The palm carries all the digits of a robot hand. Datum: centreline and top of the 4 mm wrist plate, seen from the front.

Finger knuckles lie 11 mm behind it at (-31.5, 61), (-10.7, 77), (10.7, 69) and (30.5, 54), fanned -6, -2, 2 and 6°. Each has two 3 mm side plates, centred 5.8 mm either side, reaching from 17 below to 15.5 above the knuckle. A link crosses over the palm 18 mm above each knuckle.

The thumb's two side plates meet the front, 5.8 mm either side of a line from (-40, 19) that runs inward, 11° below level, for 25.5 mm.

A 20 x 41 mm servo passes through, centred at (1, 31), and the 5.5 x 10 mm plug of its lead is threaded through on its right at height 21. Ribs, 3 mm thick and 36 high, meet the back at x = ±21. They and one side plate of each finger run on to a 3 mm back cover, 35 mm behind the palm. Cover posts, M3: (-30, 43), (29.5, 32). Each finger's rod, 21 mm behind the palm, lifts its knuckle with up to 65 N. 400 a year.

Ten side plates and two ribs meet this palm on edge, so I make it a flat sheet full of slots: 4 mm acrylic, laser-cut. Each finger's side plate gets two tab slots, 14.5 mm apart, with one screw between them and one below. The slots turn with the finger's fan. A thumb plate gets two slots and one screw.

The top edge follows the fingers in steps, 16 mm above each knuckle. That covers the side plates and stays under the links.

The servo's window is 20.6 x 42.8 mm, widened on the right so the plug passes beside the case. It is the largest opening, so the ribs stand close beside it, each with a slot and an M2.5 screw, to stiffen the plate against the rods. They end below the window's top. There the four rods, 23 mm behind the plate's middle, would bend it with 6 N m, which is 39 MPa on the 57 mm left beside the window and holes: too much for acrylic under lasting load. So the plate relies on the back cover, which takes that bending from the fingers' side plates down to the ribs.

At the bottom, two tabs and two nut slots fix it to the wrist plate. The weak place is the lower left corner, where 1.9 mm remains outside a thumb slot.

The part in CadQuery (millimetres):

```python
"""Palm plate."""

import math
import cadquery as cq

THICK = 4
THIN = 3
SLOT_PLAY, TAB_LEAD = 0.3, 0.5  # of a tab in its slot; the chamfer of its corners
CLEAR = {2: 2.4, 2.5: 2.9, 3: 3.6, 4: 4.3}
NUT = {2: (4, 1.6), 2.5: (5, 2), 3: (5.5, 2.4)}  # ISO 4032: across flats, high
T_SLOT_NUT, T_SLOT_DEPTH = 3, 6.8  # from the plate's edge to the nut, and to the end of the screw's slot
SERVO_W = 20
PLUG_PASS = (6.5, 12)
PALM_LEFT, PALM_RIGHT = [(-41, 11), (-32, 0)], [(32, 0), (41, 28)]
PALM_TOP = 16  # above each knuckle
PALM_TABS, PALM_TAB_W, PALM_SCREWS = (-16, 16), 9, (-26.5, 26.5)
THUMB_WINDOW, PALM_LEAD_SLOT = (9, 51.8), (14, 21)  # the thumb servo's window from and to, and a way for its plug beside it
RIB_X = 21
RIB_TAB_W = 6
RIB_FRONT_TAB = 30.5
RIB_FRONT_SCREW = 15.3
COVER_POSTS = [(-30, 43), (29.5, 32)]
FINGERS = {  # knuckle, fan, shoulders of the palm plate
    "index": dict(knuckle=(-31.5, 61), fan=-6, shoulders=(10.5, -10)),  # its link passes beside the step to the middle finger
    "middle": dict(knuckle=(-10.7, 77), fan=-2, shoulders=(10, -10)),
    "ring": dict(knuckle=(10.7, 69), fan=2, shoulders=(10, -7)),
    "little": dict(knuckle=(30.5, 54), fan=6, shoulders=(10, -5)),
}
THUMB_KNUCKLE = (-40, 19)
THUMB_FAN = -79
THUMB_SHAFT = (1, 20)
JOINT_GAP = 1.3  # between two segments
ROOT_GAP, ROOT_TAB_W, ROOT_TAB_PITCH = THICK + 2 * (JOINT_GAP + THICK - THIN), 6.5, 14.5  # between a digit's two side plates; a tab's width; from tab to tab
ROOT_SCREWS = (3.25, -12)  # the first lies between the two tabs
THUMB_ROOT_SCREW = -13.5


def polar(r, degrees, centre=(0, 0)):
    return (centre[0] + r * math.cos(math.radians(degrees)), centre[1] + r * math.sin(math.radians(degrees)))


def plus(*points):
    return tuple(map(sum, zip(*points)))


def both_sides(right):
    """A symmetric outline from its right half."""
    return right + [(-x, y) for x, y in reversed(right)]


def rounded_block(wide, long, radius, centre):
    """A plate-thick block with round corners."""
    return cq.Workplane("XY").center(*centre).rect(wide, long).extrude(THICK).edges("|Z").fillet(radius)


def t_slot(d, sheet):
    """The cut for a screw and its nut, from a plate's edge at the origin toward +y."""
    flats, high = NUT[d]
    nut = (
        cq.Workplane("XY")
        .box(flats + 0.1, max(high + SLOT_PLAY, 0.7 * sheet + 0.05), sheet, centered=(True, False, False))
        .translate((0, T_SLOT_NUT, 0))
    )
    return cq.Workplane("XY").slot2D(2 * T_SLOT_DEPTH, max(d + 0.2, 0.7 * sheet + 0.1), 90).extrude(sheet).union(nut)


def tab(wide, long):
    """From a plate's edge at the origin toward -y, with a lead-in."""
    outline = both_sides([(wide / 2 - TAB_LEAD, -long), (wide / 2, TAB_LEAD - long), (wide / 2, 0)])
    return cq.Workplane("XY").polyline(outline).close().extrude(THICK)


ROOT_U = ROOT_GAP / 2 + THIN / 2  # middle of a side plate, from the digit's plane
RIBS = (-RIB_X, RIB_X)


def on_palm(knuckle, fan, across, outward):
    """A digit's point on the palm plate."""
    return plus(polar(across, -fan, knuckle), polar(outward, 90 - fan))


ROOTS = [(f["knuckle"], f["fan"], ROOT_SCREWS) for f in FINGERS.values()]
ROOTS += [(THUMB_KNUCKLE, THUMB_FAN, [THUMB_ROOT_SCREW])]

top = [on_palm(f["knuckle"], f["fan"], across, PALM_TOP) for f in reversed(list(FINGERS.values())) for across in f["shoulders"]]
wrist_tab, nut_slot, (low, high) = tab(PALM_TAB_W, THICK), t_slot(2.5, THICK), THUMB_WINDOW

plate = cq.Workplane("XY").polyline(PALM_RIGHT + top + PALM_LEFT).close().extrude(THICK).edges("|Z").fillet(1)
for x in PALM_TABS:
    plate = plate.union(wrist_tab.translate((x, 0, 0)))
for x in PALM_SCREWS:
    plate = plate.cut(nut_slot.translate((x, 0, 0)))

for knuckle, fan, screws in ROOTS:
    digit = cq.Workplane("XY").transformed(offset=(*knuckle, 0), rotate=(0, 0, -fan))
    holes = [(across, screw) for across in (-ROOT_U, ROOT_U) for screw in screws]
    slots = [(across, screws[0] + y) for across in (-ROOT_U, ROOT_U) for y in (-ROOT_TAB_PITCH / 2, ROOT_TAB_PITCH / 2)]
    plate = plate.cut(
        digit.pushPoints(holes).circle(CLEAR[2] / 2)
        .pushPoints(slots).rect(THIN + SLOT_PLAY, ROOT_TAB_W + SLOT_PLAY)
        .extrude(THICK)
    )

plate = plate.cut(rounded_block(SERVO_W + 2 * SLOT_PLAY, high - low, 1.5, (THUMB_SHAFT[0], (low + high) / 2)))
plate = plate.cut(rounded_block(2 * PLUG_PASS[0], PLUG_PASS[1], 2, (PALM_LEAD_SLOT[0] - PLUG_PASS[0] / 2, PALM_LEAD_SLOT[1])))
plate = plate.cut(
    cq.Workplane("XY")
    .pushPoints(COVER_POSTS).circle(CLEAR[3] / 2)
    .pushPoints([(x, RIB_FRONT_SCREW) for x in RIBS]).circle(CLEAR[2.5] / 2)
    .pushPoints([(x, RIB_FRONT_TAB) for x in RIBS]).rect(THIN + SLOT_PLAY, RIB_TAB_W + SLOT_PLAY)
    .extrude(THICK)
)

result = plate
```
